Please design the cover over a robot's battery; it also carries the electrics. Datum: top of the base plate, under the battery's centre, x to the rear.

The battery slides in from the rear in a drawer 185 mm wide. From x 189 on, the drawer has wings that lie on the base plate, 216 mm wide over both; the cover must end in front of them. The battery's top is at 91 mm, and the drawer's front at x -126. The base plate has 4.5 mm holes at x -110 and 170, y ±108.

On top go a computer, with M3 fixings at x -60, y ±81, and a circuit board, at x 50 and 180, y 0 and ±85, standing 8 mm clear. On the right wall goes a driver, at x 19 and 181; on the left two converters, at x -6 and 76, 94 and 176; all at height 55. Together they weigh about 2 kg. Nothing may point at the battery, and air must reach it. One per robot, 1,000 a year.

A tunnel does both jobs: the drawer slides through it, and its roof and walls hold the electrics. I bend it as a hat section from 2 mm steel, 315 mm long, 192 wide over the walls and 95 high. That leaves 2 mm over the battery and 1.5 mm on each side of the drawer.

The feet turn outward and take clinch nuts over the base plate's holes, so the guard is screwed down from below. Studs and standoffs for the electrics are clinched in flush from the inside, where a loose screw or a long thread could otherwise reach the battery. Mild steel holds such fasteners well.

Each wall has an 80 x 50 mm vent with round corners, clear of all fixings. All holes are cut flat before bending, and those for clinched fasteners are drilled to size. Zinc plating finishes it.

The model, in build123d:

```python
"""Pack guard. Its roof is z = 0, 95 above the base plate, and x = 0 lies 25 in front of the battery's centre.
The heights among the sizes below count from the floor, 100 under the base plate's top.
Studs and standoffs are clinched in flush, so that nothing points at the pack."""

import math
from build123d import *

FAR = 400  # beyond everything, for cutting bodies
SIDES = (-1, 1)  # left, right
CASTOR_H = 96  # height from the floor to the face that seats on the product
PLATE, SHEET = 4, 2
BASE_Z = CASTOR_H + PLATE
CLINCH = (5.4, 7.9, 2)  # self-clinching nut M4: hole, body, height
CLINCH_POST, CLINCH_STUD = (4.2, 10), (3, 10)  # self-clinching standoff and stud M3: hole, length
PACK = (240, 180, 89)
PACK_ROOM = 2
PACK_Z = BASE_Z + SHEET
GUARD_X, GUARD_HALF, GUARD_FOOT = (-103, 212), 96, 21  # its ends, and half its width over the walls
GUARD_Z = PACK_Z + PACK[2] + PACK_ROOM + SHEET
GUARD_XY = [(x, s * 108) for x in (-85, 195) for s in SIDES]
GUARD_VENT, GUARD_VENT_AT = (80, 50), (-40, 150)  # in each wall: x, z
WALL_Z, COMPUTER_X, DRIVER_X, CONVERTER_X = 155, -35, 125, {"12 V": 60, "5 V": 160}
POWER_BOARD, POWER_AT = (140, 180), (140, 0)
DRIVER = (150, 97, 31)
COMPUTER = (150, 110, 46)
CONVERTER = (70, 50, 22)
LUG = 6  # from such a box to its screws


def tan(angle):
    return math.tan(math.radians(angle))


def grid(length, width):
    return [(a * length / 2, b * width / 2) for a in SIDES for b in SIDES]


def moved(points, at, turn=0):
    """A hole pattern, turned and set down."""
    return [Vector(p).rotate(Axis.Z, turn) + Vector(at[0], at[1]) for p in points]


def board_holes(size):
    """One in each corner, and one in the middle of each side that is over 150 long."""
    return grid(size[0] - 10, size[1] - 10) + [(s * (size[0] / 2 - 5), 0) for s in SIDES if size[1] > 150]


def lugs(size):
    return [(s * (size[0] / 2 + LUG), 0) for s in SIDES]


def across(x):
    """The plane at x, seen from behind: its coordinates are y and z."""
    return Plane.YZ.offset(x)


def pin(start, way, length, d):
    return Solid.make_cylinder(d / 2, length, Plane(start, z_dir=way))


def strip(plane, points, thickness=SHEET):
    """Section of a bent sheet with its middle on these points; the inner radius is one thickness."""
    points, edges, ends = [Vector(p) for p in points], [], []
    ways = [(b - a).normalized() for a, b in zip(points, points[1:])]
    for side in SIDES:
        normals = [w.rotate(Axis.Z, 90) * (side * thickness / 2) for w in ways]
        here = first = points[0] + normals[0]
        for p, u, v, m, n in zip(points[1:], ways, ways[1:], normals, normals[1:]):
            setback = 1.5 * thickness * tan(u.get_angle(v) / 2)
            start, end = p - u * setback + m, p + v * setback + n
            edges += [Edge.make_line(here, start), Edge.make_tangent_arc(start, u, end)]
            here = end
        ends.append((first, points[-1] + normals[-1]))
        edges.append(Edge.make_line(here, ends[-1][1]))
    return plane.location * Face(Wire(edges + [Edge.make_line(a, b) for a, b in zip(*ends)]))


def drill(d, points, plane=Plane.XY, depth=FAR):
    """Bodies of holes: through, or so deep under the plane."""
    start = plane if depth < FAR else plane.offset(FAR / 2)
    return [pin(start.from_local_coords(p), -plane.z_dir, depth, d) for p in points]


COMPUTER_XY, POWER_XY = moved(lugs(COMPUTER), (COMPUTER_X, 0), 90), moved(board_holes(POWER_BOARD), POWER_AT)
WALL_STUDS = [(s, at) for s, size, x in ((1, DRIVER, DRIVER_X), *[(-1, CONVERTER, x) for x in CONVERTER_X.values()]) for at in moved(lugs(size), (x, WALL_Z))]  # side; x, z


def hat(half, drop, foot):
    """Middle line of a hat section whose top is at 0."""
    top, low = -SHEET / 2, SHEET / 2 - drop
    return [(-half - foot, low), (-half, low), (-half, top), (half, top), (half, low), (half + foot, low)]


front, rear = GUARD_X
with BuildPart() as guard:
    extrude(strip(across(front), hat(GUARD_HALF - SHEET / 2, GUARD_Z - BASE_Z, GUARD_FOOT + SHEET / 2)), rear - front, dir=(1, 0, 0))
    add(drill(CLINCH[0], GUARD_XY) + drill(CLINCH_STUD[0], COMPUTER_XY) + drill(CLINCH_POST[0], POWER_XY), mode=Mode.SUBTRACT)
    add([pin((at.X, 0, at.Y - GUARD_Z), (0, s, 0), FAR, CLINCH_STUD[0]) for s, at in WALL_STUDS], mode=Mode.SUBTRACT)
    with BuildSketch(Plane.XZ):
        with Locations((GUARD_VENT_AT[0], GUARD_VENT_AT[1] - GUARD_Z)):
            RectangleRounded(*GUARD_VENT, 10)
    extrude(amount=GUARD_HALF, both=True, mode=Mode.SUBTRACT)

result = guard.part
```
